A flat-bottomed electrical connector has to sit on the round steel body of a motor brake, 59.5 mm across, and this piece goes between them. The connector's foot is an octagon, 19 mm along the motor and 28.6 mm across it. It has an 11.8 mm spigot, solder lugs that reach 4 mm below the foot, and two M3 screws 22 mm apart across the motor, which run on into the steel. Midway between the screws the body has a 6 mm radial hole through its wall, from 29.75 down to 22.5 mm from the axis. Two coil leads, 1.2 mm thick, come out there and mustn't chafe on the steel. An O-ring, 12 x 1.5 mm, keeps drips out under the foot. The brake can reach about 100 C; 5,000 a year.

The piece turns a round surface into a flat one, and insulates lugs and leads on the way. That makes it a moulding, in glass-filled polyamide for the heat.

The underside is hollowed to the body's 29.75 mm radius. The flat top stands 36 mm from the axis, and that height follows from the lugs: 4 mm of lug, 1 mm of air below, and a floor 1.25 mm thick. The top follows the connector's octagon. A 12.2 mm recess takes the spigot, and round it a seat 1.2 mm deep squeezes the O-ring by 20%.

From the floor a bush, 5.8 mm outside, runs down through the steel wall. Its hole narrows from 3.7 to about 3.6 mm, enough for two leads side by side, and keeps them off the steel wall.

Two 3.4 mm holes pass the screws. Four blind holes from below core out the thick ends, which would otherwise sink as they cool.

The part in CadQuery (millimetres):

```python
"""Plug saddle. Gives the plug's base a flat seat on the round brake body, and the coil's leads a bush through its wall."""

import cadquery as cq

DRAFT = 1
LINER_DRAFT = 0.5
BRAKE_D = 59.5
CUP_D = 45  # bore of the brake body
SADDLE_TOP = 36
BASE_OUTLINE = [(9.5, 6), (4.6, 14.3), (-4.6, 14.3), (-9.5, 6), (-9.5, -6), (-4.6, -14.3), (4.6, -14.3), (9.5, -6)]
BASE_HOLES = 22
SADDLE_BORE = 12
SADDLE_SEAL = (15.8, 1.2)  # seat of an O-ring 12 x 1.5
SADDLE_FLOOR = 31
LEAD_BUSH = (3.8, 5.8)  # diameters of the leads' bush: bore, drafted from SADDLE_TOP down, and outside
BASE_SPOTS = [(0, BASE_HOLES / 2), (0, -BASE_HOLES / 2)]

top = cq.Workplane("XY", origin=(0, 0, SADDLE_TOP))
plan = cq.Sketch().polygon(BASE_OUTLINE + BASE_OUTLINE[:1]).vertices().fillet(1.5)
brake = cq.Workplane("YZ").circle(BRAKE_D / 2).extrude(15, both=True)

saddle = (
    top.placeSketch(plan)
    .extrude(-11, taper=DRAFT)
    .cut(brake)
    .copyWorkplane(top)
    .circle(SADDLE_SEAL[0] / 2)
    .cutBlind(-SADDLE_SEAL[1])
    .copyWorkplane(top)
    .circle(SADDLE_BORE / 2 + 0.1)
    .cutBlind(SADDLE_FLOOR - SADDLE_TOP, taper=LINER_DRAFT)
)

bush = (
    cq.Workplane("XY", origin=(0, 0, SADDLE_FLOOR))
    .circle(LEAD_BUSH[1] / 2)
    .extrude(CUP_D / 2 + 0.3 - SADDLE_FLOOR, taper=LINER_DRAFT)
)

saddle = (
    saddle.union(bush)
    .copyWorkplane(top)
    .circle(LEAD_BUSH[0] / 2)
    .pushPoints(BASE_SPOTS)
    .circle(1.7)
    .cutBlind(CUP_D / 2 - SADDLE_TOP, taper=LINER_DRAFT)
    .copyWorkplane(cq.Workplane("XY", origin=(0, 0, SADDLE_TOP - 2.5)))  # cored out from below
    .rarray(8.6, 16.4, 2, 2)
    .circle(1.7)
    .cutBlind(-8, taper=-DRAFT)
)

result = saddle
```
